- Closes the lower end of a wall-climbing robot's hull, between its two side sections.
- Datum: x from the hull's centreline, y up from the hull's lower outside face, z from the belly's outer face.
- Belly plate: ledge at z 4; its raised part starts at y 3.3 and reaches z 12.
- Side sections meet it at x ±140. Each has 4 mm pegs at y 8.5, z 100 and 150. Lengths scatter by up to 1.5 mm.
- Lid: lies on z 175 over a hatch that starts at y 68. Its sealing cord presses at y 62.5. M4 headed inserts (5.6 mm body, 8 × 0.8 head) at x 0 and ±120, y 54.
- Two feet, 43 mm across with a 20.3 mm hole 2.5 deep, at x ±126, z 24. One may take the robot's whole weight, 74 N.
- Drain: M6 insert, 7 × 10 mm, at x −58, z 20. No water may be left standing round it.
- Hosed down. Two a year.

At two a year a mould is out of the question, and this piece is all bosses, ribs and flanges, so I print it in PA12 powder and seal it with epoxy.

It is an end wall and a strip of deck, both 2.5 mm thick. Two 3 mm ribs stiffen them, and flanges 12 mm deep give the side sections something to bond to. The pegs' holes in the flanges are slots: they set the deck's height and leave 1.5 mm each way along the hull for scatter. A rim 12 mm deep along the hatch keeps the deck flat under the cord.

Each foot locates on a 20 mm spigot and bears on the wall round it.

The drain insert is 10 mm long and the wall only 2.5. If its boss stood inside, water would lie round it. I hang the boss 7.5 mm below the tail instead, so the drain's mouth is flush with the floor.

The model, in OpenSCAD:

```openscad
// Hull tail. Here y counts from the soles of the feet, 35 below the hull's lower outside face; x and z are the brief's.

$fn = 96;
eps = 0.01;

FOOT_H = 35;
HULL_D = 175;
TAIL = FOOT_H;
WALL = 2.5;
DECK = 2.5;
RIB_H = 10;
SPLIT = 140;  // the hull is bonded from a belly and four printed sections
FLANGE_H = 12;
BELLY_T = 12;
BELLY_EDGE = 4;
BELLY_ROUND = 3;
PEG_FLOAT = 1.5;
PEG_SLOT_W = 4.3;
SPLIT_PEGS = [[7.5, 100], [7.5, 150]];  // from 1 inside the end face, and from the belly's outer face
FOOT = [126, 24];
FOOT_SPIGOT = 20;
INSERT_HOLE = 8;
BOSS_D = 10;
DRAIN = [-58, 20];
DRAIN_D = 14;
DRAIN_INSERT = [7, 10];
DRAIN_Z = TAIL + WALL - DRAIN_INSERT[1];  // the boss hangs under the tail, so that the drain's mouth lies flush with the floor
LID_FROM = 82;
LID_TO = 454;
LID_MID = (LID_FROM + LID_TO) / 2;
HATCH_L = 330;
HATCH = LID_MID - HATCH_L / 2;  // the hatch's edge, where the tail's deck ends
COAMING = [2, 12];
LID_RIM_SCREWS = [for (x = [-120, 0, 120]) [x, LID_MID - 179]];
LID_INSERT = [5.6, 8, 0.8];


module block(x0, x1, y0, y1, z0, z1) {
    translate([x0, y0, z0])
        cube([x1 - x0, y1 - y0, z1 - z0]);
}

// A cylinder along y; at gives x and z.
module rod(d, start, end, at) {
    translate([at[0], start, at[1]])
        rotate([-90, 0, 0])
            cylinder(d = d, h = end - start);
}

// The insert's head lies flush with the deck.
module lid_insert_seat() {
    translate([0, 0, HULL_D - INSERT_HOLE])
        cylinder(d = LID_INSERT[0], h = INSERT_HOLE + eps);
    translate([0, 0, HULL_D - LID_INSERT[2]])
        cylinder(d = LID_INSERT[1] + 0.3, h = LID_INSERT[2] + eps);
}

// End wall, deck and coaming, seen along x.
module shell_profile() {
    difference() {
        hull() {
            translate([TAIL + BELLY_ROUND, HULL_D - BELLY_ROUND])
                circle(BELLY_ROUND);
            translate([TAIL, BELLY_EDGE])
                square([HATCH - TAIL, 1]);
            translate([HATCH - 1, BELLY_EDGE])
                square([1, HULL_D - BELLY_EDGE]);
        }
        translate([TAIL + WALL, 0])
            square([HATCH - COAMING[0] - TAIL - WALL, HULL_D - DECK]);
        translate([TAIL + WALL, 0])  // the coaming keeps the deck flat under the cord
            square([HATCH - TAIL, HULL_D - DECK - COAMING[1]]);
    }
}

// An angled web up the end wall and along the deck.
module web(x0, x1, height) {
    block(x0, x1, TAIL + 1, TAIL + WALL + height, BELLY_T + 1, HULL_D - 1);
    block(x0, x1, TAIL + 1, HATCH, HULL_D - DECK - height, HULL_D - 1);
}

// The pegs' slots set the height of the deck and leave the length free.
module peg_slots() {
    for (peg = SPLIT_PEGS)
        translate([SPLIT - WALL - 1, TAIL + peg[0] + 1, peg[1]])
            rotate([90, 0, 90])
                linear_extrude(WALL + 2)
                    hull()
                        for (y = [-PEG_FLOAT, PEG_FLOAT])
                            translate([y, 0])
                                circle(d = PEG_SLOT_W);
}

module tail() {
    difference() {
        union() {
            translate([-SPLIT, 0, 0])
                rotate([90, 0, 90])
                    linear_extrude(2 * SPLIT)
                        shell_profile();

            // bonding flanges
            web(-SPLIT, -SPLIT + WALL, FLANGE_H);
            web(SPLIT - WALL, SPLIT, FLANGE_H);
            for (x = [-45, 45])
                web(x - 1.5, x + 1.5, RIB_H);

            for (at = LID_RIM_SCREWS)
                translate([at[0], at[1], HULL_D - INSERT_HOLE - 2])
                    cylinder(d = BOSS_D + 1.5, h = INSERT_HOLE + 1);

            for (s = [-1, 1])
                rod(FOOT_SPIGOT, TAIL - WALL, TAIL + 1, [s * FOOT[0], FOOT[1]]);
            rod(DRAIN_D, DRAIN_Z, TAIL + 1, DRAIN);
        }

        for (at = LID_RIM_SCREWS)
            translate([at[0], at[1], 0])
                lid_insert_seat();

        peg_slots();
        mirror([1, 0, 0])
            peg_slots();

        rod(DRAIN_INSERT[0], DRAIN_Z - eps, TAIL + WALL + eps, DRAIN);  // M6 insert for the drain plug
    }
}

tail();
```
